The lower half of a hand-held toy remote holds two AAA cells (at most 10.5 x 44.5 mm each) and props the control board. With x, y from the middle and z from the table, the board's underside is at z 19.9; sticks stand on it at (±28.5, 9.8), and buttons that take a 30 N thumb at x ±12.7 and ±23.7, y -17.3. A buzzer hangs under it at (0, -18). The upper half meets this one at z 17 with a 0.95 mm skirt, and has bosses for 2 x 8 mm screws ending at z 19.5, at (±48, -23) and (±29, 29.5). Cell contacts, 0.3 mm thick with 3 mm tabs and a pip 0.5 mm high for each cell, stand at both ends of the cells; over the pips at the minus ends, springs 8.5 mm long are pressed to 3.9 mm by the longest cells. A reversed cell must not touch a plus contact. The battery door is 1.5 mm thick and hooks in by two 5 mm tongues at x ±12. It closes with a captive M2 screw, which has 3 mm of thread and sits in a cup of the door 6.2 mm wide and 1.8 mm high, in a 3 x 4 mm brass insert. Make 200,000 a year.

Hands and cells shape this half. It is an ABS tub with a 1.6 mm floor and sides of about 2 mm: two grips reach the table, and the belly between them lies 4 mm higher, with the cells in it.

The bay is 49.5 x 21.8 mm, for two cells side by side with contacts and springs. Slots of 3.1 x 0.4 mm in its roof take the contacts' tabs. Beside each plus contact two ribs stand 4.6 mm apart: the cell's narrow pole passes between them, but a flat end can't. Plus and minus are sunk in the roof.

Ribs 1 mm thick rise to the board, a cross near each stick and a single one between each pair of buttons. They are slender, so the 30 N press has to be tested.

Screw heads sit in four deep tubes that end at z 19.5. The halves bear on these, and the lip keeps 0.2 mm of play. Seven 2 mm holes let the buzzer out. Each opening faces up or down, so the mould needs no slides.

The door's insert is pressed in hot from above. Its hole is 2.7 mm wide, 0.3 mm less than the insert, so the plastic melts into the knurl and grips it. In a hole of 3 mm nothing would hold the insert, and the screw would turn it.

The model, in CadQuery:

```python
"""Bottom shell."""

import math
import cadquery as cq

DRAFT = 1
SEAT_PLAY = 0.05
CASE_SEAM = 17
BELLY_Z = 4
CASE_WALL = 1.6
LIP_T = 0.95
LIP_H = 1.6
LIP_PLAY = 0.2
SEAM_GAP = 0.2
CASE_LINE = [(0, -35), (20, -36), (37, -37.3), (47, -37.4), (54, -34.6), (58.6, -28.8), (60.3, -19), (59.3, -5), (56, 9), (51, 22), (44.5, 31.6), (35, 36.6), (18, 38.2), (0, 38.5)]
BELLY_ROWS = [(0, 17), (0.3, 9), (0.5, 3.6), (1.3, 1.1), (3, 0.2), (5, 0)]  # (inset, z) down the bottom shell
BELLY_ROOM_ROWS = [(2.1, 19.5), (2.35, 9), (2.5, 4.3), (2.8, 2.5), (3.9, 1.8), (5.4, 1.6)]
GRIP_IN, GRIP_OUT = 32.5, 41  # the grips swell out of the belly between these
STICK_Y = 9.8
REMOTE_T = 1.6
REMOTE_TOP = 21.5
REMOTE_Z = REMOTE_TOP - REMOTE_T
BUZZER_Y, SOUND_HOLE, SOUND_RING, SOUND_HOLES = -18, 2, 3.4, 6  # the buzzer hangs under the board, over a ring of holes
SCREW_CLEAR = 2.3
CASE_SCREWS, CASE_JOINT, HEAD_BORE = [(-48, -23), (48, -23), (-29, 29.5), (29, 29.5)], 19.5, 4.4
BOARD_PROPS = [(-18.2, -21), (18.2, -21)]
STICK_PROP_X, STICK_PROP_L, PROP_RIB = 32.5, 5, 1  # a cross of ribs carries the board under each stick
AAA_Y = 5.4
BAY_L, BAY_W, BAY_ROOF, BAY_WALL = 49.5, 21.8, 16.3, 1.3
DOOR_T, DOOR_LAP, DOOR_PLAY, DOOR_SCREW_Y, DOOR_EAR, TONGUE_X, TONGUE_W = 1.5, 1.6, 0.25, 16.8, 7.4, 12, 5
CUP_D = 6.2
CUP_DEEP = 1.8
INSERT_HOLE, INSERT_L, INSERT_Z, INSERT_BOSS_D = 2.7, 4, 10.5, 6  # heat-set insert M2, 3 wide, melts into the narrower hole; under it the thread has room to come free
DOOR_LIP, NAIL_Y, NAIL_L, NAIL_W, NAIL_DEEP = 1.2, 22.6, 8, 3, 2.3  # a scoop lets a nail under the door's lip
DOOR_L, DOOR_W, DOOR_TOP = BAY_L + 2 * DOOR_LAP, BAY_W + 2 * DOOR_LAP, BELLY_Z + DOOR_T
STRIP_T = 0.3
TAB_W = 3
TAB_TOP = 18.8
PIP_H = 0.5
POLE_GAP, POLE_PROUD, POLE_FOOT = 4.6, 0.4, 8.1  # ribs beside each plus pip pass the 3.8 pole of IEC R03 and hold off a flat minus end
SIGN_X, SIGN_L, SIGN_W, SIGN_DEEP = 18, 4, 1, 0.3  # plus and minus sunk in the bay's roof


def lean(height, angle=DRAFT):
    return abs(height) * math.tan(math.radians(angle))


def blend(a, b, share):
    return tuple(blend(u, v, share) if isinstance(u, (tuple, list)) else u + (v - u) * share for u, v in zip(a, b))


def distances(points):
    """How far along the line through the points each of them lies."""
    run = [0]
    for a, b in zip(points, points[1:]):
        run.append(run[-1] + math.dist(a, b))
    return run


def eased(rows, count=18):
    """Rows with their corners rounded, at even steps: a loft through uneven sections bulges."""
    for _ in range(4):
        rows = [rows[0], *[blend(a, b, share) for a, b in zip(rows, rows[1:]) for share in (0.25, 0.75)][1:-1], rows[-1]]
    run = distances(rows)
    even = [rows[0]]
    for k in range(1, count - 1):
        s = run[-1] * k / (count - 1)
        i = sum(r <= s for r in run) - 1
        even.append(blend(rows[i], rows[i + 1], (s - run[i]) / (run[i + 1] - run[i])))
    return [*even, rows[-1]]


def peg(d, root, tip, draft=DRAFT):
    """A round boss or core pin along z, d across at its tip and wider at its root."""
    profile = [(0, root), (d / 2 + lean(tip - root, draft), root), (d / 2, tip), (0, tip)]
    return cq.Workplane("XZ").polyline(profile).close().revolve(360, (0, 0), (0, 1))


def pad(length, width, root, tip, corner=0.0, draft=DRAFT):
    """A rectangular boss or pocket along z, of that size at its tip and wider at its root."""
    rims = []
    for z, more in ((root, lean(tip - root, draft)), (tip, 0)):
        rim = cq.Sketch().rect(length + 2 * more, width + 2 * more)
        if corner:
            rim = rim.vertices().fillet(corner + more).reset()
        rims.append(rim.moved(cq.Location((0, 0, z))))
    return cq.Workplane("XY").placeSketch(*rims).loft(ruled=True)


def brick(x0, x1, y0, y1, z0, z1):
    return cq.Workplane("XY").box(x1 - x0, y1 - y0, z1 - z0, centered=False).translate((x0, y0, z0))


def placed(part, places):
    """Copies of a part at each of the places."""
    shape = part.val()
    return cq.Workplane("XY").pushPoints(places).eachpoint(lambda loc: shape.moved(loc))


def level(line, z, inset=0.0):
    """Half an outline moved inward by inset, at height z."""
    around = [(-line[1][0], line[1][1]), *line, (-line[-2][0], line[-2][1])]
    points = []
    for before, p, after in zip(around, around[1:], around[2:]):
        way = (cq.Vector(p[0] - before[0], p[1] - before[1], 0).normalized() + cq.Vector(after[0] - p[0], after[1] - p[1], 0).normalized()).normalized()
        points.append((p[0] - inset * way.y, p[1] + inset * way.x, z))
    return points


def ring(half):
    """The closed, symmetric outline through half of its points."""
    run = distances(CASE_LINE)
    ahead, back = cq.Vector(1, 0, 0), cq.Vector(-1, 0, 0)
    right = cq.Edge.makeSpline([cq.Vector(*p) for p in half], tangents=[ahead, back], parameters=run, scale=False)
    left = cq.Edge.makeSpline([cq.Vector(-x, y, z) for x, y, z in half[::-1]], tangents=[back, ahead], parameters=[run[-1] - s for s in run[::-1]], scale=False)
    return cq.Wire.assembleEdges([right, left])


def slab(line, inset, z0, z1):
    return cq.Workplane(obj=cq.Solid.extrudeLinear(ring(level(line, z0, inset)), [], cq.Vector(0, 0, z1 - z0)))


def bottom_body(depth):
    """The bottom shell's outside (depth 0), the room in it (1), or a skin between them: a tub less the hollow between the grips."""
    t = CASE_WALL * depth
    tub = cq.Solid.makeLoft([ring(level(CASE_LINE, z, inset)) for inset, z in eased(blend(BELLY_ROWS, BELLY_ROOM_ROWS, depth))])
    inner, outer = GRIP_IN + 0.5 * t, GRIP_OUT + 0.5 * t
    hollow = (
        cq.Workplane("XZ")
        .moveTo(-inner, BELLY_Z + t)
        .lineTo(inner, BELLY_Z + t)
        .spline([(outer, t - 0.2)], tangents=[(1, 0), (1, -0.25)], includeCurrent=True)
        .lineTo(outer, -2)
        .lineTo(-outer, -2)
        .lineTo(-outer, t - 0.2)
        .spline([(-inner, BELLY_Z + t)], tangents=[(1, 0.25), (1, 0)], includeCurrent=True)
        .close()
        .extrude(50, both=True)
    )
    return cq.Workplane(obj=tub).cut(hollow)


def door_outline(more):
    return (
        cq.Sketch()
        .rect(DOOR_L + 2 * more, DOOR_W + 2 * more)
        .vertices()
        .fillet(1.5 + more)
        .reset()
        .push([(0, DOOR_SCREW_Y + DOOR_LIP - DOOR_EAR / 2)])
        .slot(DOOR_EAR, DOOR_EAR + 2 * more, 90)
        .reset()
        .clean()
    )


def nail_scoop(wall=0.0):
    """The scoop at the door's lip, or the swelling behind it."""
    scoop = pad(NAIL_L + 2 * wall, NAIL_W + 2 * wall, BELLY_Z + (0.5 if wall > 1 else -0.5), BELLY_Z + NAIL_DEEP + wall, 1.2 + wall, 10)
    return scoop.translate((0, NAIL_Y, 0))


def pole_rib():
    """It hangs from the bay's roof on the end wall at x = 0, and starts with a ramp for the cell."""
    reach = STRIP_T + PIP_H + POLE_PROUD
    return pad(2 * reach, PROP_RIB, BAY_ROOF + 0.3, POLE_FOOT, draft=0.6).faces("<Z").edges(">X").chamfer(0.9)


def tongue_windows():
    """For each tongue of the door: the notch in the bay's wall, and the pocket over the floor behind it."""
    floor, hinge, half = BELLY_Z + CASE_WALL, -DOOR_W / 2, TONGUE_W / 2 + 0.3
    return [(brick(x - half, x + half, hinge, hinge + 2, BELLY_Z, floor + 1.9), brick(x - half, x + half, hinge - 2, hinge, floor, floor + 1.9)) for x in (-TONGUE_X, TONGUE_X)]


def make_bottom_shell():
    floor, cup = BELLY_Z + CASE_WALL, DOOR_TOP + CUP_DEEP
    shell = (
        bottom_body(0)
        .union(slab(CASE_LINE, LIP_T + LIP_PLAY, CASE_SEAM - 1, CASE_SEAM + LIP_H - SEAM_GAP))  # the shells bear on their bosses, not on the lip
        .cut(bottom_body(1))
    )
    for x, y in CASE_SCREWS:  # sunk screw tubes
        foot = floor - 0.5 if abs(x) < GRIP_IN else CASE_WALL - 0.5
        shell = (
            shell.union(peg(HEAD_BORE + 2.4, foot, CASE_JOINT, 0.6).translate((x, y, 0)))
            .cut(peg(HEAD_BORE, -1, CASE_JOINT - CASE_WALL, 0.6).translate((x, y, 0)))
            .cut(peg(SCREW_CLEAR, CASE_JOINT - 2, CASE_JOINT + 1, 0).translate((x, y, 0)))
        )

    # ribs that prop the board under the buttons
    shell = shell.union(placed(pad(PROP_RIB, 3, floor - 0.5, REMOTE_Z, draft=0.6), BOARD_PROPS))
    for length, width in ((PROP_RIB, STICK_PROP_L), (STICK_PROP_L, PROP_RIB)):
        rib = pad(length, width, floor - 1, REMOTE_Z, draft=0.6)
        shell = shell.union(placed(rib, [(-STICK_PROP_X, STICK_Y), (STICK_PROP_X, STICK_Y)]))

    turns = [2 * math.pi * k / SOUND_HOLES for k in range(SOUND_HOLES)]
    holes = [(0, 0), *[(SOUND_RING * math.cos(a), SOUND_RING * math.sin(a)) for a in turns]]
    shell = shell.cut(placed(peg(SOUND_HOLE, BELLY_Z - 1, floor + 1), [(x, y + BUZZER_Y - 1.5) for x, y in holes]))

    # Bay for two IEC R03 (AAA) cells
    shell = (
        shell.union(cq.Workplane("XY", origin=(0, 0, floor - 0.5)).placeSketch(door_outline(1.4)).extrude(DOOR_T + 0.3))
        .union(pad(BAY_L + 2 * BAY_WALL, BAY_W + 2 * BAY_WALL, floor, BAY_ROOF + BAY_WALL, 1.5, 0.6))
        .union(peg(CUP_D + 3, floor, cup + BAY_WALL, 6).union(peg(INSERT_BOSS_D, cup, INSERT_Z + INSERT_L)).translate((0, DOOR_SCREW_Y, 0)))
        .union(nail_scoop(BAY_WALL))
        .cut(cq.Workplane("XY", origin=(0, 0, BELLY_Z - 1)).placeSketch(door_outline(0)).extrude(DOOR_T + 1))
        .cut(pad(BAY_L, BAY_W, BELLY_Z, BAY_ROOF, 0.4, 0.6))
        .cut(nail_scoop())
        .cut(peg(CUP_D + 2 * DOOR_PLAY, DOOR_TOP - 0.5, cup, 6).union(peg(SCREW_CLEAR, cup, INSERT_Z)).translate((0, DOOR_SCREW_Y, 0)))
        .cut(peg(INSERT_HOLE, INSERT_Z + INSERT_L + 1, INSERT_Z, 0).translate((0, DOOR_SCREW_Y, 0)))
    )

    # for each cell: two ribs and a plus at one end, a minus at the other
    ribs = placed(pole_rib(), [(-BAY_L / 2, AAA_Y + side * (POLE_GAP + PROP_RIB) / 2) for side in (-1, 1)])
    signs = (
        cq.Workplane("XY", origin=(0, AAA_Y, BAY_ROOF))
        .pushPoints([(-SIGN_X, 0), (SIGN_X, 0)])
        .box(SIGN_W, SIGN_L, 2 * SIGN_DEEP)
        .pushPoints([(-SIGN_X, 0)])
        .box(SIGN_L, SIGN_W, 2 * SIGN_DEEP)
    )
    for turn in (0, 180):
        shell = shell.union(ribs.rotate((0, 0, 0), (0, 0, 1), turn)).cut(signs.rotate((0, 0, 0), (0, 0, 1), turn))

    for notch, pocket in tongue_windows():
        shell = shell.cut(notch).cut(pocket)

    slot = brick(0, STRIP_T + 2 * SEAT_PLAY, -TAB_W / 2 - SEAT_PLAY, TAB_W / 2 + SEAT_PLAY, BAY_ROOF - 0.5, TAB_TOP)
    slots = placed(slot, [(-BAY_L / 2, AAA_Y), (-BAY_L / 2, -AAA_Y)])
    for turn in (0, 180):
        shell = shell.cut(slots.rotate((0, 0, 0), (0, 0, 1), turn))
    return shell


result = make_bottom_shell()
```
